The platter is the turning face of a rotary table; work is bolted to it and cut. Heights count up from the centre of its underside.

1. It rests and turns on a flat iron ring, radius 58 to 75 mm, with an oil groove at radius 66.
2. A 36 mm spindle enters its centre to height 26. Above that, a chuck plate needs a register at least 5 mm deep.
3. From below come four M5 screws on a 48 mm circle for the spindle, and four on a 73 mm circle, turned 45°, for the worm wheel.
4. Two clamp toes reach in to radius 70.5, press down at height 10.5 with about 1 kN each, and reach up to 15.
5. Work is held by DIN 508 M12 nuts for 14 mm slots.
6. A 6 mm oiler in the rim feeds the ring and an oil hole in the spindle flange at radius 22, at 225°.
7. A fixed pointer reads whole degrees just above the underside.
8. Loads are 1,000 N down and 30 N m. The face may stand at most 42 mm high.

The underside slides on iron and the top takes cutting loads, so grey iron suits both. The blank is sand cast, turned and milled, and both faces are ground.

It is 150 mm across and 33 mm thick. Four T-slots at 90° run out to the rim, with a 14 mm throat and 24 x 9 mm of head room. They are 18 mm deep, so their floor lies at 15 mm. That keeps the clamp lip, which ends at 10.5 mm, whole all the way round. The depth is less than standard, which limits tall nuts.

The clamp groove runs from 10.5 to 18 mm high and is 5 mm deep, which leaves the toes 3 mm of headroom. The 36 mm bore stays open for 7 mm above the spindle as the chuck register.

A 5 mm oil way is drilled in from the rim at 225°, between two slots, with branches down at radii 66 and 22. The 360 degree lines are cut into the lip, where the pointer stands. Lines alone would leave 36 ten-degree lines that can't be told apart, and an angle could be read only by counting. So the figures 0 to 350 are cut above those lines, 3 mm tall and from 5.5 to 8.5 mm high on the lip. That is 1 mm clear of the longest lines, and the widest number takes 6.3 of the 13.1 mm from one ten-degree line to the next.

The part in build123d (millimetres):

```python
"""Platter."""

from math import radians, tan
from build123d import *

PITCH = {3: 0.5, 4: 0.7, 5: 0.8, 6: 1, 8: 1.25, 36: 1.5}  # ISO metric coarse; M36 is fine
CORE = {3: 2.5, 4: 3.3, 5: 4.2, 6: 5, 8: 6.8, 36: 34.5}
RELIEF_R = 0.75
OIL_R = 66
OIL_D = 3
OIL_WAY_D = 5
DRIP_R = 22
OILER_D = 6
PLATTER_R = 75
PLATTER_H = 33
GROOVE_R, LIP_H, GROOVE_TOP = 70, 10.5, 18
SLOT_W, SLOT_HEAD_W, SLOT_HEAD_H, SLOT_DEEP, SLOT_END_R, SLOT_EDGE = 14, 24, 9, 18, 39, 0.6  # for DIN 508 T-nuts 14, M12; shallower than DIN 650
FACE_RINGS, FACE_RING_DEEP = (25, 37.5, 50, 62.5), 0.8
RIM_OILER_ANGLE, RIM_OILER_H, RIM_OILER_DEEP, OIL_WAY_L = 225, 25.5, 11, PLATTER_R - DRIP_R
TICK_ANGLE = 60
DEGREE_TICK_DEEP = 0.2
DEGREE_TICKS = (4.5, 2.5, 2.5, 2.5, 2.5, 3.5, 2.5, 2.5, 2.5, 2.5)  # lengths through ten degrees
FIGURE_W, FIGURE_H, FIGURE_Z, FIGURE_LINE, FIGURE_STEP = 1.6, 3, 5.5, 0.3, 1.8  # the step from digit to digit is in degrees
FIGURES = ("13971", "28", "796413", "7964631", "74693", "974631", "971364", "793", "1397146", "139746")  # 0 to 9, drawn from key to key of a number pad, 789 on top
SPINDLE_D = 36
SPINDLE_PCD = 48
WHEEL_PCD = 73
PLATTER_THREAD = 11
UP, DOWN = (Align.CENTER, Align.CENTER, Align.MIN), (Align.CENTER, Align.CENTER, Align.MAX)


def chamfered(points):
    """Corners (r, z) of a half section; a corner (r, z, c) is broken by c."""
    corners = []
    for k, (r, z, *c) in enumerate(points):
        if not c:
            corners.append((r, z))
            continue
        for other in points[k - 1], points[(k + 1) % len(points)]:
            step = (Vector(other[:2]) - Vector(r, z)).normalized() * c[0]
            corners.append((r + step.X, z + step.Y))
    return corners


def half_section(points, round_at=()):
    """round_at: radii of the grooves whose corners are rounded."""
    with BuildSketch(Plane.XZ) as section:
        Polygon(*chamfered(points), align=None)
        for r in round_at:
            fillet(section.vertices().filter_by_position(Axis.X, r - 0.01, r + 0.01), RELIEF_R)
    return section.sketch


def radial(angle, r, z):
    """A place on a round face, with z pointing outward."""
    return Rot(Z=angle) * Location((r, 0, z), (0, 90, 0))


def drill_depth(d, thread):
    return thread + 2 * PITCH[d]


def tapped(d, thread):
    """A blind thread with its core hole, open at z = 0."""
    with BuildPart() as hole:
        Cylinder(d / 2, 1, align=UP)
        Cylinder(d / 2, thread, align=DOWN)
        Cylinder(CORE[d] / 2, drill_depth(d, thread), align=DOWN)
    return hole.part


def ticks(r, deep, start, step, lengths):
    """Scale marks along a round face, rising from z = 0."""
    half = 2 * deep * tan(radians(TICK_ANGLE / 2))
    vee = Face(Wire.make_polygon([(r - deep, 0), (r + deep, -half), (r + deep, half)]))
    return [Rot(Z=start + k * step) * Solid.extrude(vee, (0, 0, length)) for k, length in enumerate(lengths)]


def figure(keys):
    """One digit, to be cut into the lip at angle 0."""
    places = [divmod(int(key) - 1, 3) for key in keys]
    points = [((column - 1) * (FIGURE_W - FIGURE_LINE) / 2, FIGURE_Z + (FIGURE_LINE + row * (FIGURE_H - FIGURE_LINE)) / 2) for row, column in places]
    with BuildSketch(Plane.YZ.offset(PLATTER_R - DEGREE_TICK_DEEP)) as strokes:
        for (x0, y0), (x1, y1) in zip(points, points[1:]):
            with Locations(((x0 + x1) / 2, (y0 + y1) / 2)):
                Rectangle(abs(x1 - x0) + FIGURE_LINE, abs(y1 - y0) + FIGURE_LINE)
    return Solid.extrude(strokes.sketch.face(), (2 * DEGREE_TICK_DEEP, 0, 0))


def figures():
    """The numbers 0 to 350, each centred over its ten-degree line."""
    digits = [figure(keys) for keys in FIGURES]
    return [Rot(Z=angle + (k - (len(str(angle)) - 1) / 2) * FIGURE_STEP) * digits[int(digit)]
            for angle in range(0, 360, 10) for k, digit in enumerate(str(angle))]


PLATTER = [(SPINDLE_D / 2, 0, 0.6), (PLATTER_R, 0), (PLATTER_R, LIP_H), (GROOVE_R, LIP_H), (GROOVE_R, GROOVE_TOP), (PLATTER_R, GROOVE_TOP),
           (PLATTER_R, PLATTER_H, 0.8), (SPINDLE_D / 2, PLATTER_H, 0.8)]

with BuildPart() as platter:
    revolve(half_section(PLATTER), Axis.Z)
    for r in FACE_RINGS:
        revolve(half_section([(r - FACE_RING_DEEP, PLATTER_H), (r, PLATTER_H - FACE_RING_DEEP), (r + FACE_RING_DEEP, PLATTER_H)]), Axis.Z, mode=Mode.SUBTRACT)
    # T-slots: throat, head room and broken edge
    length = PLATTER_R - SLOT_END_R
    for width, z, height, taper in ((SLOT_W, PLATTER_H - SLOT_DEEP, SLOT_DEEP, 0), (SLOT_HEAD_W, PLATTER_H - SLOT_DEEP, SLOT_HEAD_H, 0),
                                    (SLOT_W, PLATTER_H - SLOT_EDGE, SLOT_EDGE, -45)):
        with BuildSketch(Plane.XY.offset(z)):
            with PolarLocations(SLOT_END_R + length / 2, 4):
                SlotCenterToCenter(length, width)
        extrude(amount=height, taper=taper, mode=Mode.SUBTRACT)
    with PolarLocations(SPINDLE_PCD / 2, 4), Locations(Rot(X=180)):
        add(tapped(5, PLATTER_THREAD), mode=Mode.SUBTRACT)
    with PolarLocations(WHEEL_PCD / 2, 4, 45), Locations(Rot(X=180)):
        add(tapped(5, PLATTER_THREAD), mode=Mode.SUBTRACT)
    # oil way from the rim, with branches down to the bearing ring and to the spindle
    with Locations(radial(RIM_OILER_ANGLE, PLATTER_R, RIM_OILER_H)):
        CounterBoreHole(OIL_WAY_D / 2, OILER_D / 2, RIM_OILER_DEEP, OIL_WAY_L)
        with Locations((0, 0, -OIL_WAY_L)):  # the drill's point
            Cone(0, OIL_WAY_D / 2, 0.3 * OIL_WAY_D, align=DOWN, mode=Mode.SUBTRACT)
    with Locations(*[Rot(Z=RIM_OILER_ANGLE) * Pos(r, 0) for r in (OIL_R, DRIP_R)]):
        Cylinder(OIL_D / 2, RIM_OILER_H, align=UP, mode=Mode.SUBTRACT)
    add(ticks(PLATTER_R, DEGREE_TICK_DEEP, 0, 1, DEGREE_TICKS * 36), mode=Mode.SUBTRACT)
    add(figures(), mode=Mode.SUBTRACT)

result = platter.part
```
